Tray of a drone's slide-in battery; a child changes it by hand. Datum in mm: middle of the front end, at the underside; y runs back, z up.

- Bay: 29.4 wide, 14.4 high, closed in front; the pack may be 75 long.
- Catch: below the pack, a floor from z −4.9 to −6.1 has a window 8 wide, whose rear edge is at y 58.1. Behind y 61.5 the floor is open, 11 wide, for a finger.
- Cell: 25 x 46.5 x 10, at the rear; it swells with age.
- Socket: 16 x 4 and 6 long, in the front end at z 11, with ears 1.2 thick that start 1.3 behind its face and stand out 1.5 each side. It takes the plugging force.
- Charge board: 26.2 x 10.4, underside z 9.2, from y 8.8, with two 1.6 holes at x ±5.8, y 14; its USB socket faces +x at y 14.
- Lid: closes it at z 13.
- 200,000 a year.

The case is ABS, 29 mm wide with 1.2 mm walls, which leaves 0.2 mm a side in the bay. Inside, the 10 mm cell has 11.8 mm of height, so it can swell.

The latch is moulded on, since a separate spring would be one more piece to lose. It is a tongue under the floor, about 10 mm wide and 31 mm long, tapering from 2.8 mm at its root to 1.4 at the tip, without its ridges. Its barb is 1.4 mm high and reaches about 1.2 mm into the catch. Lifting the barb clear strains the root by less than about 1.6 %, and the case's floor stops the tongue from being bent too far. Ridges on its end give the finger grip. One slide forms the gap above it.

Grooved blocks on both sides of the socket hold its ears against push and pull. Two pegged posts carry the charge board. The USB opening is in the side, so the bay covers it until the pack is out. The lower front edge is bevelled to lead the pack in.

The part in build123d (millimetres):

```python
"""Battery case. The brief's datum lies at y = -12, z = 15.2 here."""

import math
from functools import cache
from build123d import *

WALL = 1.0
SHELL = 1.2
DRAFT = 1.0
PLAY = 0.2
SIDES = (1, -1)
CUT, KEEP = Mode.SUBTRACT, Mode.INTERSECT
PEG_D = 1.5
PACK_X, PACK_Y, PACK_Z = 14.5, (-12, 60.5), (15.2, 29.2)
LATCH_X, LATCH_Y, BARB_Y, BARB_Z, PAD_Y = 5, (25, 28.2), (43, 46), 9.1, 50  # y: the block that the tongue springs from
LATCH_Z = (10.5, 13.3, 11.9)  # the tongue's underside, and its top at the root and at the tip
PLUG_W = 16
PLUG_H = 4
PLUG_Z = 26.2
SOCKET_L = 6
PLUG_EAR = 1.5
PLUG_EAR_T = 1.2
EAR_BACK = (1.5, 1.3)
DECK_Z = 29.4
PACK_NOSE = (1, 0.5)
BOARD_T = 0.8
CHARGE_Z = 24.4
CHARGE_PEG = (5.8, 2)


def lean(depth, draft=DRAFT):
    return abs(depth) * math.tan(math.radians(draft))


def rect(x0, x1, y0, y1):
    return [(x0, y0), (x1, y0), (x1, y1), (x0, y1)]


def centred(x, y, w, h):
    return rect(x - w / 2, x + w / 2, y - h / 2, y + h / 2)


def sided(points, side):
    return [(side * x, y) for x, y in points]


def inset(points, by):
    """The outline with every edge moved inward."""
    sense = math.copysign(1, sum(a[0] * b[1] - a[1] * b[0] for a, b in zip(points, [*points[1:], points[0]])))
    moved = []
    for a, b, c in zip([points[-1], *points], points, [*points[1:], points[0]]):
        m, n = (Vector(p[1] - q[1], q[0] - p[0]).normalized() * sense for p, q in ((a, b), (b, c)))
        corner = Vector(*b) + (m + n) * (by / (1 + m.dot(n)))
        moved.append((corner.X, corner.Y))
    return moved


def sketch(points, at=0.0, r=0.0, on=Plane.XY, corners=()):
    """r rounds the corners of these numbers, or all."""
    with BuildSketch(on.offset(at)) as drawn:
        Polygon(*points, align=None)
        if r > 0:
            fillet([drawn.vertices().sort_by_distance(points[k])[0] for k in corners] or drawn.vertices(), r)
    return drawn.sketch.face()


def pad(points, z0, z1, r=0.0, draft=DRAFT, on=Plane.XY, mode=Mode.ADD):
    """The outline at z0, drawn to z1 and narrowing by the draft; r rounds its corners."""
    by = lean(z1 - z0, draft)
    if by:
        loft([sketch(points, z0, r, on), sketch(inset(points, by), z1, r and r - by, on)], ruled=True, mode=mode)
    else:
        extrude(sketch(points, z0, r, on), z1 - z0, dir=on.z_dir, mode=mode)


def post(at, d, z0, z1, draft=DRAFT, on=Plane.XY, mode=Mode.ADD):
    """A round boss or hole of diameter d at z0, narrowing toward z1."""
    base = Plane(on.from_local_coords((*at, z0)), on.x_dir, on.z_dir * math.copysign(1, z1 - z0))
    length, up = abs(z1 - z0), (Align.CENTER, Align.CENTER, Align.MIN)
    with Locations(base):
        if draft:
            Cone(d / 2, d / 2 - lean(length, draft), length, align=up, mode=mode)
        else:
            Cylinder(d / 2, length, align=up, mode=mode)


def across(profile, mode=Mode.ADD):
    """A side profile of (y, z) through the whole width."""
    pad(profile, -100, 100, draft=0, on=Plane.YZ, mode=mode)


def plug_seat(way, play, mode=Mode.ADD):
    """The room for the battery's plug (way -1) or socket (1), open upward; the ears lie in grooves, which take push and pull."""
    middle = PACK_Y[0] + way * (EAR_BACK[way > 0] + PLUG_EAR_T / 2)
    for plan in (centred(0, PACK_Y[0], PLUG_W + play, 2 * SOCKET_L), centred(0, middle, PLUG_W + 2 * PLUG_EAR + 0.6, PLUG_EAR_T + play)):
        pad(plan, PLUG_Z - PLUG_H / 2, DECK_Z + 1, draft=-0.5, mode=mode)


def battery_openings(mode):
    top = PACK_Z[1] - WALL
    plug_seat(1, PLAY / 4, mode)
    pad(centred(PACK_X, CHARGE_PEG[1], 4, 8.2), CHARGE_Z + BOARD_T - 0.2, top, draft=0, mode=mode)  # micro-USB socket, free only when the pack is out


def latch_width(mode):
    pad(rect(-LATCH_X, LATCH_X, LATCH_Y[0], PACK_Y[1] + 30), PACK_Z[0], LATCH_Z[0] - 2, mode=mode)


@cache
def make_battery_case():
    (front, back), (low, high) = PACK_Y, (PACK_Z[0], PACK_Z[1] - WALL)
    plan = rect(-PACK_X, PACK_X, front, back)
    with BuildPart() as latch:
        (block, root), (under_, over, tip) = LATCH_Y, LATCH_Z
        ribs = [(PAD_Y + 0.5 + 0.55 * k, 9.5 - 0.4 * (k % 2)) for k in range(16)]
        gap = [(back - 1.5, tip), (root + 0.4, over), (root, over + 0.4), (root, low - 0.45), (back - 1.5, low)]
        across([(block, under_ + 0.8), (block + 1.5, under_), (PAD_Y, under_), *ribs, (back - 1.5, under_), *gap, (block, low)])  # the floor stops it from being bent too far
        latch_width(KEEP)
        pad([(BARB_Y[0] - 0.8, under_), (BARB_Y[1] - 0.8, BARB_Z), (BARB_Y[1], BARB_Z), (BARB_Y[1], under_)], -3, 3, draft=0, on=Plane.YZ)
    with BuildPart() as case:
        pad(plan, high, low, 2)
        pad(inset(plan, SHELL), high, low + SHELL, 0.8, mode=CUT)
        add(latch.part)
        across([(front, low), (front + PACK_NOSE[0] + 0.3, low), (front, low + PACK_NOSE[1] + 0.2)], CUT)
        for side in SIDES:
            pad(sided(rect(PLUG_W / 2, PLUG_W / 2 + PLUG_EAR + 0.2, front + SHELL / 2, front + SOCKET_L - 1), side), low + SHELL, high, draft=0.6)  # takes an ear of the socket
            at = (side * CHARGE_PEG[0], CHARGE_PEG[1])
            post(at, 3, low + SHELL, CHARGE_Z)
            post(at, PEG_D, CHARGE_Z, CHARGE_Z + BOARD_T + 0.6, 0)
        battery_openings(CUT)
    return case.part


result = make_battery_case()
```
